A two-pole, three-phase induction motor for 0.88 N·m at 400 Hz needs the part that carries its winding and leads its flux. It is shrunk into an aluminium body bored 78 H7, against a step down to 76 mm at the rear, and surrounds a rotor 39.4 mm in diameter and 85 mm long. Each phase has 45 turns, each turn being four enamelled wires of 0.67 mm, insulated from that part by 0.25 mm paper; body and core may warm by 60 K together.

At 400 Hz solid iron would overheat from eddy currents, so the core is a stack of stamped 0.35 mm M270-35A sheets, 85 mm long to match the rotor. The bore is 40 mm, for a 0.3 mm gap.

Eighteen slots give three per pole and phase, with 15 turns in each. Those 60 wires are 21 mm² of copper in a 55 mm² slot, a fill of 38%, which leaves room for paper and winding. The 2.2 mm mouths let the wires in.

Teeth are parallel, 3.2 mm wide, and the ring behind the slots is 8.5 mm. Both then carry about 2.2 to 2.4 times the gap's flux density, so neither saturates much before the other.

The outside is 78.1 mm. At 60 K the aluminium outgrows the core by 78 × 11e-6 × 60 = 0.05 mm, and even the widest bore still grips. A 0.4 mm chamfer leads the core in.

The model, in build123d:

```python
"""Stator core."""

from math import cos, radians, tan
from build123d import *

BORE = 78
CORE_L = 85
CORE_BORE = 40
CORE_SHRINK = 0.1
CORE_EDGE = 0.4
SLOTS, SLOT_IN, SLOT_OUT, SLOT_W, SLOT_MOUTH, SLOT_R = 18, 21, 30.5, 4.2, 2.2, 1


def slope(degrees):
    return tan(radians(degrees))


def slot_section(inset=0, start=SLOT_IN):
    """A stator slot between parallel teeth, from a radius outward, drawn in by an inset."""
    def half(x):
        return SLOT_W / 2 + (x - SLOT_IN) * slope(180 / SLOTS) - inset / cos(radians(180 / SLOTS))
    end = SLOT_OUT - inset
    with BuildSketch() as slot:
        Polygon((start, -half(start)), (end, -half(end)), (end, half(end)), (start, half(start)), align=None)
        fillet(slot.vertices().group_by(Axis.X)[-1], SLOT_R - inset)
    return slot.sketch


stock = 0

with BuildPart() as core:
    with BuildSketch():
        Circle((BORE + CORE_SHRINK) / 2 + stock)
        Circle(CORE_BORE / 2 - stock, mode=Mode.SUBTRACT)
        slot = slot_section()
        with PolarLocations(0, SLOTS):
            add(slot, mode=Mode.SUBTRACT)
        with PolarLocations(CORE_BORE / 2, SLOTS):
            Rectangle(4, SLOT_MOUTH, mode=Mode.SUBTRACT)
    extrude(amount=CORE_L)
    if not stock:  # the ground edge that leads it into the body
        chamfer(core.edges().group_by(Axis.Z)[0].sort_by(SortBy.LENGTH)[-1], CORE_EDGE)

result = core.part
```
